- Carries the rotor of a wheel-hub motor, and joins it to a brake at one end and a reducer at the other.
- Datum: the brake-side face of the first bearing; positive toward the reducer.
- Bearings, 15 × 28 × 7 mm: at 0 to 7 and 30 to 37.
- Rotor: 30 mm bore, at 8 to 26, bonded on. It can only come from the brake's side.
- Brake hub: 12 mm bore, at −19 to −4, with a 4 × 4 × 12 key centred at −13.
- Reducer input: 12 mm bore, from 39 to 59.5, with the same key centred at 49.
- Encoder magnet, 6 × 2.5 mm, in the brake-side end, its outer face at −32.5. The brake's field must not reach it through the shaft.
- 4,200 rpm; 4.8 Nm from the motor, 5 Nm from the brake.
- 120 a year.

The magnet rules out ordinary shaft steel, which would short its field and lead the brake's to it. Austenitic 303 does neither, and it turns well. Strength is no worry: 5 Nm in a 12 mm shaft is 15 MPa of shear, and about 30 in the 9.5 mm left at a keyway.

Seen from the brake, the diameters rise against the order of assembly. They go from 12 mm for the brake to 15 for the bearing and 30 for the rotor, which slides on until it meets a 34 mm collar. Beyond the collar the shaft steps down to 15 and 12 mm, so the second bearing and the reducer come from the other end. Shoulders of 18.5 mm stop both bearings' inner rings.

The bearing seats are 15.01 mm, for a light press. The rotor's seat is 29.96 mm, which leaves a film for the retaining compound. The magnet sits 1.5 mm deep in a 6.1 mm pocket.

The shaft is turned from both ends. The two keyways are then milled, 2.5 mm deep and in line.

CAD program (build123d, mm):

```python
"""Rotor shaft. Austenitic stainless, so that it neither shorts the encoder's magnet nor leads the brake's field to it.
z runs toward the reducer; the brief's datum, the first bearing's brake-side face, lies at z = 18."""

from build123d import *

SMALL_BORE = 15
SMALL_W = 7
SMALL_AT = (18, 48)
STACK = (27, 43)
ROTOR_BORE = 30
SHAFT_D, SHAFT_AT, SHAFT_END, KEY_W, KEY_L, KEY_DEEP, KEYS_AT = 12, -13.5, 77, 4, 12, 2.5, (5, 67)  # DIN 6885 keys
MAGNET_D = 6
MAGNET_SUNK = 1.5
WALL_AT = 48
SMALL_SEAT = SMALL_BORE + 0.01


def section(*points):
    """The half section of a round piece, from (diameter, z); a third number chamfers that corner."""
    with BuildSketch(Plane.XZ) as sketch:
        Polygon(*[(p[0] / 2, p[1]) for p in points], align=None)
        for d, z, size in (p for p in points if len(p) > 2):
            chamfer(sketch.vertices().sort_by_distance((d / 2, z))[0], size)
    return sketch.sketch


def boss(d, z0, z1, at=((0, 0),), mode=Mode.ADD):
    with Locations(*[(x, y, (z0 + z1) / 2) for x, y in at]):
        Cylinder(d / 2, abs(z1 - z0), mode=mode)


ROTOR_AT, ROTOR_END = STACK[0] - 1, STACK[1] + 1

seat, shoulder = ROTOR_BORE - 0.04, SMALL_BORE + 3.5
with BuildPart() as part:
    revolve(section((0, SHAFT_AT), (SHAFT_D - 0.02, SHAFT_AT, 0.5), (SHAFT_D - 0.02, SMALL_AT[0] - 1), (SMALL_SEAT, SMALL_AT[0] - 1, 0.5),
                    (SMALL_SEAT, SMALL_AT[0] + SMALL_W), (shoulder, SMALL_AT[0] + SMALL_W),
                    (shoulder, ROTOR_AT), (seat, ROTOR_AT, 0.5), (seat, ROTOR_END), (ROTOR_BORE + 4, ROTOR_END),
                    (ROTOR_BORE + 4, ROTOR_END + 3), (shoulder, ROTOR_END + 3),
                    (shoulder, WALL_AT), (SMALL_SEAT, WALL_AT), (SMALL_SEAT, WALL_AT + SMALL_W + 1, 0.5), (SHAFT_D - 0.02, WALL_AT + SMALL_W + 1),
                    (SHAFT_D - 0.02, SHAFT_END, 0.5), (0, SHAFT_END)), Axis.Z)
    boss(MAGNET_D + 0.1, SHAFT_AT, SHAFT_AT + MAGNET_SUNK, mode=Mode.SUBTRACT)
    with BuildSketch(Plane.YZ.offset(SHAFT_D / 2 - KEY_DEEP)):
        with Locations(*[(0, z) for z in KEYS_AT]):
            SlotOverall(KEY_L, KEY_W, rotation=90)
    extrude(amount=KEY_W, mode=Mode.SUBTRACT)

result = part.part
```
